Eight screw heads round the end of a robot's arm should be hidden and kept free of chips, yet stay reachable for repair.

- The heads are sunk in a flat round recess, 172 mm in diameter and 1.5 mm deep, in the end collar.
- The arm stands in the middle of the recess and cannot be removed first. Its outline is 114 mm across X and 136 mm across Y, with the corners cut from (19, 68) to (57, 58) in each quarter.
- No load, apart from being touched.
- The visible face matches painted aluminium.
- There are four such collars on a robot and two of these parts on each: 800 a year.

Since the arm is in the way, a full ring could never be put on. Half a ring slides in from each side, and the same piece serves both halves.

It is laser cut from 1.5 mm 5052 sheet, the depth of the recess, and painted. The rim has a radius of 85.8 mm, 0.2 mm inside the recess, and the inner edge keeps 0.3 mm from the arm. The narrowest place, at the arm's corner, is still 4 mm wide, enough to handle without bending.

With no load to carry, removable tape holds it. There are then no further screws to hide, and a fitter pulls the trim off to reach those beneath. It stands proud of the collar by the thickness of the tape.

The model, in OpenSCAD:

```openscad
// Collar trim.

$fn = 360;

LINK_X = 57;
LINK_Y = 68;
LINK_CORNER = 58;
SIDE_GROOVE = 19;
COLLAR_FACE = 1.5;
TRIM_R = 86;

// Half a disc that lies round the link and hides the collar's screws.
module trim_outline() {
    gap = 0.3;
    rim = TRIM_R - 0.2;
    half = [
        [0, LINK_Y + gap],
        [SIDE_GROOVE, LINK_Y + gap],
        [LINK_X + gap, LINK_CORNER + gap]
    ];
    difference() {
        circle(r = rim);
        translate([0.1 - 2 * rim, -1.5 * rim])
            square([2 * rim, 3 * rim]);
        polygon(concat(
            [for (p = half) [p[0], -p[1]]],
            [for (i = [len(half) - 1 : -1 : 0]) half[i]]
        ));
    }
}

linear_extrude(height = COLLAR_FACE)
    trim_outline();
```
